Lower plate of a quadcopter's frame. Datum: aircraft centre, nose at -x, mm.
- Four 30 mm square arm tubes lie on top along the 45° diagonals. Each has M4 threads at radii 106 and 160.
- A 3.2 kg battery box hangs from M3 posts at (-60, ±71) and (124, ±71). A hard landing pulls it down at 20 g, about 630 N.
- On top: a power board on M3 at (-2, ±32) and (74, ±32), and a flight controller on a 30.5 mm square of M3 about (-36, 0).
- Below: a camera on M3 at (-86, ±12), its guard on M3 at (-112, ±39), and a hanging antenna with a flatted 1/4-36 stud at (32, 112).
- A range sensor is stuck on below at (-80, 40). Its lead passes the plate at (-77, 34), and the camera's at (-86, 0).
- A 13 mm thick arming plug lies on top at (-126, -26), its axis turned -37° from x. A cable tie through the plate holds it.
- Battery leads rise near x 112, within 35 of the centreline. A rubber edging strip for 1.5 mm sheet keeps them off the cut edge.
- Leg sockets start 176 out along the diagonals.
- Outdoor use, 120 a year.

The landing load decides the material. The battery's 630 N enters through four small screws, so I take 7075-T6, which yields near 500 MPa, at 1.5 mm. I estimate first yield at about 25 g, beside the rear posts; a drop test must confirm it.

A flat plate with this many holes suits the router, and at 120 a year it needs no die. A laser would leave a remelted edge, which in 7075 is prone to fine cracks, just where the posts pull. The tightest inside corner, 2.1 mm in the antenna's hole, lets a 4 mm cutter in; the small round holes are drilled. The plate is anodised afterwards.

The outline follows the loads. Four lobes, 38 mm wide, lie under the 30 mm tubes and end at 173, short of the leg sockets. Beyond y = ±56 the tail edge runs straight to the rear lobes, which leaves about 6 mm of metal outside each rear post's hole. The rear lobes stay whole; the front ones have 36 x 18 windows to save mass.

A 20 x 84 opening at x 112 passes the battery leads. The antenna gets a 16 mm wide ear with a flatted hole, so its stud can't turn. Main openings have 6 mm corners.

The part in FreeCAD (millimetres):

```python
"""Lower deck."""

import math
import FreeCAD as App
import Part
from FreeCAD import Vector

M3_CLEAR = 3.4
M4_CLEAR = 4.5
ARM_ANGLES = (45, 135, 225, 315)
SPACER_R = (106, 160)
DECK_T, ROUTER_CORNER = 1.5, 6
LOBE_R, LOBE_W, WAIST_Y = 173, 38, 79
LOWER_NOSE = [(-112, 56), (-142, 36), (-142, 0)]
LOWER_TAIL = 130
BOARD_X = 36
BOARD_HOLES = (76, 64)
FC_X = -36
FC_HOLES = 30.5
CAMERA_X = -86
CAMERA_HOLES = 24
GUARD_X = -112
GUARD_W = 86
GUARD_BAR = 8
RANGER_AT = (-80, 40)
ARMING_AT = (-126, -26)
ARMING_ANGLE = -37
ARMING_D = 13
TIE_T = 1
LEAD_HOLE_X = 112
LEAD_HOLE = (20, 84)
TAIL_FLARE_Y = 56  # from here the lower deck runs straight to the arm's lobe, past the battery's rear post
NOSE_WINDOW_AT, NOSE_WINDOW = (-120, 10), (28, 38)
DIPOLE_AT = (32, 112)
DIPOLE_EAR = 16
CRATE_X0 = -64
CRATE_X1 = 128
CRATE_W = 150
CRATE_WALL = 1
POST = 6
SMA_THREAD = 6.35
SMA_FLAT = 2.75
CRATE_X, CRATE_L = (CRATE_X0 + CRATE_X1) / 2, CRATE_X1 - CRATE_X0
CRATE_POST = (CRATE_L / 2 - CRATE_WALL - POST / 2, CRATE_W / 2 - CRATE_WALL - POST / 2)
SIDES = (-1, 1)


def polar(radius, degrees, across=0):
    a = math.radians(degrees)
    return radius * math.cos(a) - across * math.sin(a), radius * math.sin(a) + across * math.cos(a)


def corners(a, b, centre=(0, 0)):
    return [(centre[0] + i * a, centre[1] + j * b) for i in SIDES for j in SIDES]


def both_sides(half):
    """An outline that is symmetric about the x axis, from its half that starts and ends on that axis."""
    return half[1:-1] + [(x, -y) for x, y in half[-2:0:-1]]


SPACER_AT = [polar(r, a) for a in ARM_ANGLES for r in SPACER_R]
CRATE_POST_AT = corners(*CRATE_POST, (CRATE_X, 0))
BOARD_SCREWS = corners(BOARD_HOLES[0] / 2, BOARD_HOLES[1] / 2, (BOARD_X, 0))
FC_SCREWS = corners(FC_HOLES / 2, FC_HOLES / 2, (FC_X, 0))
NOSE_SCREWS = [(CAMERA_X, s * CAMERA_HOLES / 2) for s in SIDES] + [(GUARD_X, s * (GUARD_W - GUARD_BAR) / 2) for s in SIDES]


def upright_edges(shape):
    return [e for e in shape.Edges if e.BoundBox.ZLength > DECK_T / 2]


def hole(at, radius):
    return Part.makeCylinder(radius, DECK_T, Vector(*at))


def window(at, length, width, angle=0):
    box = Part.makeBox(length, width, DECK_T, Vector(-length / 2, -width / 2, 0))
    box = box.makeFillet(ROUTER_CORNER, upright_edges(box))
    return box.rotated(Vector(0, 0, 0), Vector(0, 0, 1), angle).translated(Vector(*at))


def deck_plan(nose, tail):
    lobe = LOBE_W / 2
    waist = WAIST_Y * math.sqrt(2) - lobe
    outline = both_sides([*tail, polar(LOBE_R, 45, -lobe), polar(LOBE_R, 45, lobe), polar(waist, 45, lobe), polar(waist, 135, -lobe), polar(LOBE_R, 135, -lobe), polar(LOBE_R, 135, lobe), polar(125, 135, lobe), *nose])
    points = [Vector(x, y, 0) for x, y in outline]
    plate = Part.Face(Part.makePolygon(points + points[:1])).extrude(Vector(0, 0, DECK_T))
    return plate.makeFillet(ROUTER_CORNER, upright_edges(plate))


TIE_SLOTS = [Vector(*ARMING_AT) + Vector(*polar(0, ARMING_ANGLE, s * (ARMING_D + TIE_T) / 2)) for s in SIDES]
CAMERA_LEAD = (CAMERA_X, 0)
RANGER_LEAD = (RANGER_AT[0] + 3, RANGER_AT[1] - 6)


def keyed_hole(thread, flat):
    """The flat keeps a socket from turning."""
    r, top, corner = thread / 2 + 0.1, flat + 0.1, 2.1
    # centre of the corner's arc, and where that arc meets the round
    y = top - corner
    x = math.sqrt((r - corner) ** 2 - y ** 2)
    tx, ty = x * r / (r - corner), y * r / (r - corner)
    a = (math.pi / 2 + math.atan2(y, x)) / 2
    mx, my = x + corner * math.cos(a), y + corner * math.sin(a)
    edges = [
        Part.LineSegment(Vector(x, top, 0), Vector(-x, top, 0)).toShape(),
        Part.Arc(Vector(-x, top, 0), Vector(-mx, my, 0), Vector(-tx, ty, 0)).toShape(),
        Part.Arc(Vector(-tx, ty, 0), Vector(0, -r, 0), Vector(tx, ty, 0)).toShape(),
        Part.Arc(Vector(tx, ty, 0), Vector(mx, my, 0), Vector(x, top, 0)).toShape(),
    ]
    return Part.Face(Part.Wire(edges)).extrude(Vector(0, 0, DECK_T))


plan = deck_plan(LOWER_NOSE, [(LOWER_TAIL, 0), (LOWER_TAIL, TAIL_FLARE_Y)])
socket = keyed_hole(SMA_THREAD, SMA_FLAT)

# the antenna's ear
ear_x0, ear_x1 = DIPOLE_AT[0] - DIPOLE_EAR / 2, DIPOLE_AT[0] + DIPOLE_EAR / 2
root_y = WAIST_Y - DIPOLE_EAR
a, b = Vector(ear_x0, root_y, 0), Vector(ear_x1, root_y, 0)
c, d = Vector(ear_x1, DIPOLE_AT[1], 0), Vector(ear_x0, DIPOLE_AT[1], 0)
tip = Vector(DIPOLE_AT[0], DIPOLE_AT[1] + DIPOLE_EAR / 2, 0)
ear = Part.Face(Part.Wire([
    Part.LineSegment(a, b).toShape(),
    Part.LineSegment(b, c).toShape(),
    Part.Arc(c, tip, d).toShape(),
    Part.LineSegment(d, a).toShape(),
])).extrude(Vector(0, 0, DECK_T))

deck = plan.fuse(ear).removeSplitter()
deck = deck.makeFillet(ROUTER_CORNER / 2, [
    e for e in upright_edges(deck)
    if abs(e.CenterOfMass.y - WAIST_Y) < 0.01 and abs(e.CenterOfMass.x - DIPOLE_AT[0]) < DIPOLE_EAR / 2 + 0.01
])

openings = [hole(at, M4_CLEAR / 2) for at in SPACER_AT]
openings.append(socket.translated(Vector(*DIPOLE_AT)))
openings += [hole(at, M3_CLEAR / 2) for at in CRATE_POST_AT + BOARD_SCREWS + FC_SCREWS + NOSE_SCREWS]
# cable and lightening openings
openings.append(window((LEAD_HOLE_X, 0), *LEAD_HOLE))
openings.append(window((BOARD_X, 0), 62, 50))
openings += [window((0, s * 56), 80, 24) for s in SIDES]
openings.append(window((FC_X, 0), 18, 34))
# the rear lobes carry the battery's posts, and stay whole
openings += [window(polar(sum(SPACER_R) / 2, angle), 36, 18, angle) for angle in ARM_ANGLES[1:3]]
openings.append(window(NOSE_WINDOW_AT, *NOSE_WINDOW))
openings += [hole(at, 4) for at in (CAMERA_LEAD, RANGER_LEAD)]
openings += [hole(at, 2.2) for at in TIE_SLOTS]

result = deck.cut(openings)
Part.show(result)
```
